- Turns a quadcopter's propeller shaft from a fast motor pinion.
- Pinion: nylon, 11 teeth, module 0.3, 20°, profile shift +0.3, at 6.75 mm centres. Required ratio: about 3.1:1.
- Datum: top of the bush flange under the gear. The pinion's teeth lie from 0.3 to 2.2 mm above it.
- Shaft: 1.97 mm journal up to a shoulder at 1.65 mm, then a hexagon 2.4 mm across flats. The shaft is pushed in from above.
- The rotor floats 0.15 mm up and down, and without lift the gear's underside rests on the flange.
- Room: 11 mm across. The propeller's hub begins at 4.3 mm.
- 2.2 mN m at 14,000 rpm, dry.
- Yearly need: 120,000.

34 teeth fit the centres and give 3.09:1. A shift of -0.3 matches the pinion and keeps the tip circle at 10.6 mm, inside the room. Thinning the teeth by 0.06 mm leaves backlash for moulding error.

Acetal is stiff, slides well dry and pairs with the nylon pinion. The tooth force is only 2.2 / 5.1 = 0.43 N, so a 1.6 mm face is ample.

The bore does two jobs. Its lower 1.5 mm, at 1.94 mm, grips the journal and centres the gear. Above that a hexagon 2.45 mm across flats takes the torque, with a lead-in at its mouth. A plain press fit in plastic could creep and slip.

The 4.4 mm boss stands 0.3 mm below the teeth, so only the boss can touch the flange. It ends 1 mm under the hub, which leaves room for a gate mark. A recess thins the web to 1 mm, near the rim's 0.9 mm, so the wheel shrinks evenly and stays round.

CAD program (FreeCAD, mm):

```python
"""Gear. The brief's datum, the top of the bush flange, is at Z = 18.5; the gear is drawn 0.15 above it, in the middle of its float."""

import math
import FreeCAD as App
import Part
from FreeCAD import Vector

SEAM = 18                                        # height of the bush flange's underside
WALL = 1
DRAFT = 0.75
PLAY = 0.2
MODULE = 0.3
GEAR_TEETH = 34
SHIFT = 0.3
DEDENDUM = 1.4
GEAR_THINNING = 0.06
BUSH_FLANGE_T = 0.5
END_PLAY = 0.15                                  # at each bush
GEAR_Z = SEAM + BUSH_FLANGE_T + END_PLAY
GEAR_RISE, GEAR_FACE, GEAR_BOSS, GEAR_BORE, GEAR_RIM = 0.3, 1.6, 4.4, 1.94, 7.4
GEAR_TOP = 21.8
HEX_AF, HEX_Z, HEX_PLAY = 2.4, GEAR_Z + 1.5, 0.05        # the shaft's head, which gear and propeller sit on


def peg(d, root, tip, draft=DRAFT):
    """A drafted round along Z, d across at its tip."""
    height = abs(tip - root)
    base = Vector(0, 0, min(root, tip))
    if not draft:
        return Part.makeCylinder(d / 2, height, base)
    wide = d / 2 + height * math.tan(math.radians(draft))
    lower, upper = (wide, d / 2) if tip > root else (d / 2, wide)
    return Part.makeCone(lower, upper, height, base)


def hexagon(play, z0, z1):
    """The hexagon by which the gear drives the shaft, and the shaft the propeller."""
    r = (HEX_AF + play) / 2 / math.cos(math.pi / 6)
    corners = [Vector(r * math.cos(k * math.pi / 3), r * math.sin(k * math.pi / 3), z0) for k in range(6)]
    return Part.Face(Part.makePolygon(corners + corners[:1])).extrude(Vector(0, 0, z1 - z0))


def spline(points):
    curve = Part.BSplineCurve()
    curve.interpolate(points)
    return curve.toShape()


def toothed(teeth, shift, thinning):
    """An involute wheel of 20 degrees, with a tooth on +X."""
    pressure, pitch = math.radians(20), MODULE * teeth / 2
    base, tip, root = pitch * math.cos(pressure), pitch + MODULE * (1 + shift), pitch - MODULE * (DEDENDUM - shift)
    involute = lambda a: math.tan(a) - a
    half = lambda r: (MODULE * (math.pi / 2 + 2 * shift * math.tan(pressure)) - thinning) / (2 * pitch) + involute(pressure) - involute(math.acos(min(base / r, 1)))
    at = lambda r, a: Vector(r * math.cos(a), r * math.sin(a), 0)
    radii = [root + (tip - root) * k / 5 for k in range(6)]
    edges = []
    for k in range(teeth):
        a, step = 2 * math.pi * k / teeth, 2 * math.pi / teeth
        up, down = ([at(r, a + way * half(r)) for r in radii] for way in (-1, 1))
        edges += [spline(up), Part.LineSegment(up[-1], down[-1]).toShape(), spline(down[::-1]),
                  Part.Arc(down[0], at(root, a + step / 2), at(root, a + step - half(root))).toShape()]
    return Part.Face(Part.Wire(edges))


low = GEAR_Z + GEAR_RISE
gear = toothed(GEAR_TEETH, -SHIFT, GEAR_THINNING).translated(Vector(0, 0, low)).extrude(Vector(0, 0, GEAR_FACE))
gear = gear.cut(peg(GEAR_RIM, low + GEAR_FACE, low + WALL, 3))
gear = gear.fuse(peg(GEAR_BOSS, low, GEAR_Z)).removeSplitter()
gear = gear.fuse(peg(GEAR_BOSS, low, GEAR_TOP)).removeSplitter()
gear = gear.cut(hexagon(HEX_PLAY, HEX_Z, GEAR_TOP))
gear = gear.cut(peg(HEX_AF - PLAY, GEAR_TOP, GEAR_TOP - 0.7, 30))    # lead-in
gear = gear.cut(peg(GEAR_BORE, GEAR_Z, HEX_Z, 0))                    # centres it on the journal, against the hexagon's shoulder

result = gear.removeSplitter()
Part.show(result)
```
